This piece carries the front left motor of a quadcopter. Origin: middle of the body; x to starboard, y to the nose, in mm.

- Motor axis at (-171, 74). Motors have M3 screws from below on a 16 or a 19 mm circle. A 5.7 mm screw head turns at the centre and reaches 0.15 mm past the mounting face.
- The root is clamped between two flat plates, whose edge crosses it 134 mm from the motor axis. M3 bolts pass at (-35, 30) and (-22.3, 49). A third, at (0, 35.5), is shared with a mirrored neighbour that begins at x = 0.1.
- Screw heads 5.7 mm wide hang between the plates at (-15.25, ±15.25).
- Load: 40 N of lift and 0.69 N m about the motor axis.
- Three wires lie along the top.
- It should be light, and shield the 37 mm motor in a side knock.
- 1,000 a year.

Bending governs. Where the hollow part meets the root, 124 mm from the motor, the moment is 40 x 124 = 4,960 N mm. I take 6061-T6, 7 mm thick, widening from about 15 mm near the motor to 21 mm there.

Pockets milled from below leave a 1.2 mm skin on top, so the wires lie on a smooth face. The side walls keep I = 367 mm4, and the stress is 4,960 x 4 / 367 = 54 MPa. It is highest 74 mm from the motor, where the arm is only 15.4 mm wide and I = 211 mm4 without the ribs: 40 x 74 x 4.33 / 211 = 61 MPa, a quarter of the 240 MPa at which 6061-T6 yields. Ribs 1.5 mm thick lean to and fro at 45 degrees, which braces the open section against twisting. Pocket corners have a 2.2 mm radius for the cutter.

Four radial slots take either screw circle, round an 8.5 mm relief for the turning screw head. Beyond the motor the arm runs on to about 33 mm from the axis, as a bumper with a window in it. The root ends in a flat 0.2 mm from its neighbour's, with half a bolt hole in it.

CAD program (FreeCAD, mm):

```python
"""Port front arm, its underside up. The origin is the motor axis on the arm's top face; x runs outward along the arm, y toward the nose, z down.
Places on the body are entered for the starboard side (x positive): the starboard arm seen from above has the outline of this one seen from below."""

import math
import FreeCAD as App
import Part
from FreeCAD import Vector

ARM_T = 7
MOTOR_X = 171
FRONT_MOTOR_Y, FRONT_SWEEP = 74, 15
M3_CLEAR = 3.2
FRONT_POSTS = (22.3, 49)
FRONT_BOLTS, FRONT_KEY_BOLT = (35, 30), (0, 35.5)
CORNER_R = 1.5
ARM_HEAD = [(-18, 7.3, 8), (-11, 11.3), (-5.5, 12.5), (-2.5, 10), (2, 10), (5, 12.6), (27, 7.5), (33, -1.5, 0.5), (17, -4.5), (14, -10), (6, -12.7), (2.2, -10), (-2, -10), (-4.8, -12.5), (-10.5, -11.3), (-16, -7.3, 8)]
GUARD_WINDOW = [(11.5, 7.3), (22.7, 4.8), (25, 1.4), (14.8, 1.2)]
FRONT_SHANK = ([(-131, 10.5), (-74, 7.4, 100)], [(-74, -8, 100), (-124, -10.8), (-127, -13.6)])
ROOT_GAP = 0.1
FRONT_ROOT = [(24, 15.3), (20, 20), (10, 21.5), (ROOT_GAP, 25, 0.5), (ROOT_GAP, 47, 0.5), (13, 54.5), (32.5, 54.5)]
ARM_SKIN, ARM_RIB, POCKET_R, RIB_LEAN = 1.2, 1.5, 2.2, 45  # pockets in the arms' undersides
FRONT_CHANNEL = ((-21, 5), (-128, 5.8), 4)
FRONT_ROOT_POCKET = [(5, 27.5), (23, 21), (29.5, 25), (29.5, 39.5), (14.5, 47.5), (5, 44)]
MOTOR_CIRCLES, SHAFT_RELIEF_D = (16, 19), 8.5  # 16 and 19 mm motor patterns, M3
LEAD_IN = 0.3


def contour(corners, radius=CORNER_R):
    """A face through corners (x, y) or (x, y, radius), each of them rounded."""
    points, arcs = [Vector(c[0], c[1], 0) for c in corners], []
    for k, (p, corner) in enumerate(zip(points, corners)):
        r = corner[2] if len(corner) > 2 else radius
        back, on = (points[k - 1] - p).normalize(), (points[(k + 1) % len(points)] - p).normalize()
        half = math.acos(back.dot(on)) / 2
        arcs.append((p + back * (r / math.tan(half)), p + (back + on).normalize() * (r / math.sin(half) - r), p + on * (r / math.tan(half))))
    edges = []
    for before, arc in zip(arcs[-1:] + arcs, arcs):
        edges.append(Part.LineSegment(before[2], arc[0]).toShape())
        edges.append(Part.Arc(*arc).toShape())
    return Part.Face(Part.Wire(edges))


def on_arm(places, motor_y, sweep):
    """Places on the frame, in the starboard arm's own coordinates."""
    turn = App.Rotation(Vector(0, 0, 1), -sweep)
    spots = [(turn.multVec(Vector(x - MOTOR_X, y - motor_y, 0)), r) for x, y, *r in places]
    return [(p.x, p.y, *r) for p, r in spots]


def channel(outer, inner, bays):
    """The pockets along an arm's shank, between ribs that lean to and fro."""
    lean, half_rib = math.tan(math.radians(RIB_LEAN)), ARM_RIB / 2 / math.cos(math.radians(RIB_LEAN))

    def corner(k, side, toward):
        rib = 0 < k < bays
        u = outer[0] + (inner[0] - outer[0]) * k / bays + rib * (toward * half_rib + (-1) ** k * side * lean * (outer[1] + inner[1]) / 2)
        return u, side * (outer[1] + (inner[1] - outer[1]) * (u - outer[0]) / (inner[0] - outer[0]))

    return [[corner(k, 1, -1), corner(k + 1, 1, 1), corner(k + 1, -1, 1), corner(k, -1, -1)] for k in range(bays)]


def motor_slot():
    """The slot for one motor screw, on the x axis."""
    near, far, r = MOTOR_CIRCLES[0] / 2, MOTOR_CIRCLES[1] / 2, M3_CLEAR / 2
    edges = [
        Part.LineSegment(Vector(near, -r, 0), Vector(far, -r, 0)).toShape(),
        Part.Arc(Vector(far, -r, 0), Vector(far + r, 0, 0), Vector(far, r, 0)).toShape(),
        Part.LineSegment(Vector(far, r, 0), Vector(near, r, 0)).toShape(),
        Part.Arc(Vector(near, r, 0), Vector(near - r, 0, 0), Vector(near, -r, 0)).toShape(),
    ]
    return Part.Face(Part.Wire(edges)).extrude(Vector(0, 0, ARM_T))


def arm(outline, bolts, pockets, guard_side):
    """A port arm, its underside up."""
    up = Vector(0, 0, ARM_T)
    body = contour(outline).extrude(up)

    cuts = [contour([(u, guard_side * v) for u, v in GUARD_WINDOW], 1.3).extrude(up)]
    cuts.append(Part.makeCylinder(SHAFT_RELIEF_D / 2, ARM_T))
    slot = motor_slot()
    for k in range(4):
        cuts.append(slot.rotated(Vector(0, 0, 0), Vector(0, 0, 1), 45 + 90 * k))

    # half a hole, shared with the other arm
    u, v = bolts[-1]
    cuts.append(Part.makeCylinder(M3_CLEAR / 2, ARM_T, Vector(u, v, ARM_T), Vector(0, 0, -1)))

    for corners in pockets:
        pocket = contour(corners, POCKET_R).extrude(up)
        pocket.translate(Vector(0, 0, ARM_SKIN))
        cuts.append(pocket)

    for u, v in bolts[:-1]:
        cuts.append(Part.makeCylinder(M3_CLEAR / 2, ARM_T, Vector(u, v, 0)))
        cuts.append(Part.makeCone(M3_CLEAR / 2, M3_CLEAR / 2 + LEAD_IN, LEAD_IN, Vector(u, v, ARM_T - LEAD_IN)))

    for tool in cuts:
        body = body.cut(tool)
    return body


def here(places):
    return on_arm(places, FRONT_MOTOR_Y, FRONT_SWEEP)


result = arm(FRONT_SHANK[0] + ARM_HEAD + FRONT_SHANK[1] + here(FRONT_ROOT), here([FRONT_BOLTS, FRONT_POSTS, FRONT_KEY_BOLT]), [*channel(*FRONT_CHANNEL), here(FRONT_ROOT_POCKET)], 1)
Part.show(result)
```
